Job: cover 96 pipette tips, show them through the shut box, and swing back until it lies on the bench. All in mm from the centre of the box's bench face, z up, x the short way.

- Landing: a step at z 34.5, 87.5 x 125 outside. An upstand of 84.9 x 122.4 rises inside it to z 40.
- Tips: tops at z 55, within x ±35.2 and y ±53.2. They reach 34.5 down through their holes, and must not leave them when the box is turned over.
- Hinge: two 2 mm pins, 12 long between ears, at x −46.5, y ±31.5, z 33.5.
- Latch: a fixed bar with its inner edge at x 45.65, from z 25 to 28, 16 clear between its cheeks. Behind your front wall a fixed keeper, 18.4 wide, stands at x 42.55.

One gloved thumb opens it with 10 N or less; lifting the full box (1 N) must not. It meets ethanol, irradiation and 121 °C steam. Volume: 2 million yearly.

Steam rules out polystyrene, so the lid is injection moulded in a clarified PP, with 1 mm walls. Irradiation makes ordinary PP brittle, and after it the latch must still bend and the hinges must not crack, so the grade must be one stabilised against radiation. The skirt passes the upstand with 0.3 mm a side at the step. Above it the walls lean in 6° for release. The ceiling's inside is at z 57, so a tip can rise only 2 mm.

At each hinge pin a claw lies over and outside, and two lugs reach inside and under. The gap between them is about 1.6 mm, so the 2 mm pin snaps in. Claw and lugs stand side by side, so the tool needs no slide.

The latch is a tab 15 mm wide and 1 mm thick that hangs outside the skirt and hooks 1.2 mm under the bar. Over 10.3 mm it strains 1.7%. It bends inward, so the front wall is pushed against the keeper. A lip 3 mm deep at each side of it takes the thumb. The opening force hangs on how far the tab's root yields, and needs a test.

A 0.5 mm lead-in inside the front rim guides it over keeper and upstand.

The model, in CadQuery:

```python
"""Lid."""

from math import radians, tan
import cadquery as cq


def slope(height, angle=1):
    return height * tan(radians(angle))


RACK_W, RACK_L, RACK_R = 87.5, 125, 4.5
SEAT_Z = 34.5
STEP_Z = 41.5
TOP_Z = 58
WALL, THIN, PLAY, DRAFT, RIB_DRAFT = 1.2, 1, 0.3, 1, 0.6
NOSE, LAND, ARM_PLAY, SLACK = 3, 0.3, 0.2, 0.1  # snap arms: lead and blunt end of the barb, play beside and over it
ROOT_R, LEAD = 0.3, 0.5  # inside corners and lead-ins
RIB_T = 0.9
HINGE_X = -46.5
HINGE_Y = 31.5
HINGE_Z = 33.5
PIN_D = 2
PIN_L = 12
CLAW_W, CLAW_H, LUG_W, LUG_H = 6, 6.7, 2.4, 4.5
EYE_R, LUG_PITCH = (PIN_D + PLAY) / 2, PIN_L - LUG_W - 2 * PLAY
TOE_X, TOE_Z = 0.4, -1.3  # from the pin: the lugs' toes, which snap under it
HEEL_X, STANDOFF = 2.3, -RACK_W / 2 - HINGE_X  # from the pin: the claw's widest line, and the lid's skirt
GUARD_PITCH = 31
LOOP_Z = 25
TAB_W, TAB_OUT, THUMB, THUMB_W = 15, 1.7, 3, 8
TAB_X, TAB_CATCH, TAB_RAMP = RACK_W / 2 + TAB_OUT, 1.2, 30  # ramps are measured from the level
TAB_Z = LOOP_Z - slope(TAB_CATCH, TAB_RAMP) - SLACK
LID_STEP, LID_R, LID_DRAFT, LID_EDGE, CORNER_RIB = 1.2, 6.5, 6, 1.6, 1.6
RIM_RAMP = 30  # from the upright


def block(w, l, z0, z1, taper, r):
    """A drafted block, w x l at z0, that narrows toward z1."""
    plan = cq.Sketch().rect(w, l).vertices().fillet(r)
    return cq.Workplane("XY", origin=(0, 0, z0)).placeSketch(plan).extrude(z1 - z0, taper=taper)


def outline(inset, z0, z1, taper=DRAFT, r=RACK_R):
    """The rack's outline, set in by inset at z0."""
    return block(RACK_W - 2 * inset, RACK_L - 2 * inset, z0, z1, taper, r - inset)


def rib(points, width, parting):
    """An (x, z) profile whose flanks are drafted up and down from the parting level."""
    reach = 16
    wide, narrow = width / 2, width / 2 - slope(reach, RIB_DRAFT)
    profile = cq.Workplane("XZ", origin=(0, width, 0)).polyline(points).close().extrude(2 * width)
    flanks = (
        cq.Workplane("YZ", origin=(-RACK_L, 0, parting))
        .polyline([(wide, 0), (narrow, reach), (-narrow, reach), (-wide, 0), (-narrow, -reach), (narrow, -reach)])
        .close()
        .extrude(2 * RACK_L)
    )
    return profile.intersect(flanks)


def snap_arm(x, top, crest, catch, ramp, width):
    """An arm whose outer face hangs from (x, top), with a barb that lets go over a ramp, and a pointed foot."""
    face, barb, foot = x + SLACK, x + ARM_PLAY + catch, crest - NOSE
    return rib([(x - THIN, top), (face - THIN, foot), (face - THIN + LEAD, foot), (barb, crest - LAND), (barb, crest),
                (face, crest + slope(barb - face, ramp)), (x, top)], width, top)


def pair(part, pitch):
    """Two of a part, pitch apart along y."""
    return part.translate((0, -pitch / 2, 0)).union(part.translate((0, pitch / 2, 0)))


def knuckle():
    """The lid's half of a hinge, about the pin: a claw over and outside it, and two lugs inside and under it.

    Neither overhangs itself, so both draw straight from the mould."""
    root, seat = STANDOFF + THIN / 2, SEAT_Z - HINGE_Z
    claw = rib([(root, seat), (root, seat + WALL), (-1.3, seat + WALL), (-2.1, seat), (-2, -1.2),
                (-EYE_R - 0.05, -1.2), (-EYE_R, 0), (0, seat)], CLAW_W - THIN, seat)
    cheek = rib([(root, seat), (root, CLAW_H), (STANDOFF - 0.5, CLAW_H), (-1.8, 2.8), (-HEEL_X, seat), (-1.9, -1.8),
                 (-1.4, -1.8), (-EYE_R - 0.05, -1.2), (-EYE_R, 0), (0, seat)], THIN, seat)
    lug = rib([(root, seat), (root, LUG_H), (STANDOFF - 0.5, LUG_H), (EYE_R + 0.1, 3.3), (EYE_R, 0),
               (TOE_X + 0.05, -0.9), (TOE_X, TOE_Z), (1, -2), (1.6, -2), (2.2, TOE_Z), (2.4, seat)], LUG_W, seat)
    eye = cq.Workplane("XZ", origin=(0, PIN_L / 2, 0)).circle(EYE_R).extrude(PIN_L)
    return claw.union(pair(cheek, CLAW_W - THIN)).union(pair(lug, LUG_PITCH)).cut(eye)


def lid_hollow():
    inset, ceiling = LID_STEP + THIN, TOP_Z - THIN
    hollow = outline(THIN, SEAT_Z, STEP_Z - THIN).faces(">Z").edges().fillet(ROOT_R)
    hollow = hollow.union(
        outline(inset - slope(THIN, LID_DRAFT), STEP_Z - THIN, ceiling, LID_DRAFT, LID_R + LID_STEP)
    )
    hollow = hollow.faces(">Z").edges().fillet(LID_EDGE - THIN)
    # A lead-in inside the front rim takes it over the keeper and the frame's upstand
    lead_in = outline(THIN + SLACK, SEAT_Z, SEAT_Z + THIN, RIM_RAMP)
    return hollow.union(lead_in.translate((LEAD + SLACK, 0, 0)))


def ledge(out):
    """The profile of a ledge on the lid's skirt."""
    return [(-THIN / 2, 0), (out, 0), (out - 0.1, WALL), (-THIN / 2, WALL)]


corner_x, corner_y, inner = RACK_W / 2 - LID_STEP - LID_R, RACK_L / 2 - LID_STEP - LID_R, LID_R - THIN
low, high, lean = STEP_Z - THIN, TOP_Z - THIN, slope(TOP_Z - STEP_Z, LID_DRAFT)
edge, buried = inner - CORNER_RIB, inner + THIN / 2
corner_rib = rib([(edge, low), (buried, low), (buried - lean, high), (edge - lean, high)], RIB_T, high)

lid = outline(0, SEAT_Z, STEP_Z).faces(">Z").edges().fillet(2 * ROOT_R)
lid = lid.union(outline(LID_STEP, STEP_Z, TOP_Z, LID_DRAFT, LID_R + LID_STEP))
step = lid.faces("|Z").sort(lambda f: f.Center().z)[1].val()
lid = lid.newObject(step.innerWires()[0].Edges()).fillet(ROOT_R)
lid = lid.faces(">Z").edges().fillet(LID_EDGE)
lid = lid.cut(lid_hollow())

# A slim rib in each corner
for i in (-1, 1):
    for j in (-1, 1):
        lid = lid.union(
            corner_rib.rotate((0, 0, 0), (0, 0, 1), j * (90 - 45 * i)).translate((i * corner_x, j * corner_y, 0))
        )

lid = lid.union(pair(knuckle(), 2 * HINGE_Y).translate((HINGE_X, 0, HINGE_Z)))

# The latch's tab hangs from a ledge on the unbroken skirt
lid = lid.union(snap_arm(TAB_X, SEAT_Z, TAB_Z, TAB_CATCH, TAB_RAMP, TAB_W))
skirt = (RACK_W / 2, 0, SEAT_Z)
lid = lid.union(rib(ledge(TAB_OUT), GUARD_PITCH, 0).translate(skirt))
# A lip for the thumb at each side of the tab
lid = lid.union(pair(rib(ledge(THUMB), THUMB_W, 0), GUARD_PITCH + WALL - THUMB_W).translate(skirt))
# A rib up the skirt at each end of the latch
guard = rib([*ledge(THUMB)[:3], (THIN, low - SEAT_Z), (-THIN / 2, STEP_Z - PLAY - SEAT_Z)], WALL, 0)
lid = lid.union(pair(guard, GUARD_PITCH).translate(skirt))

result = lid
```
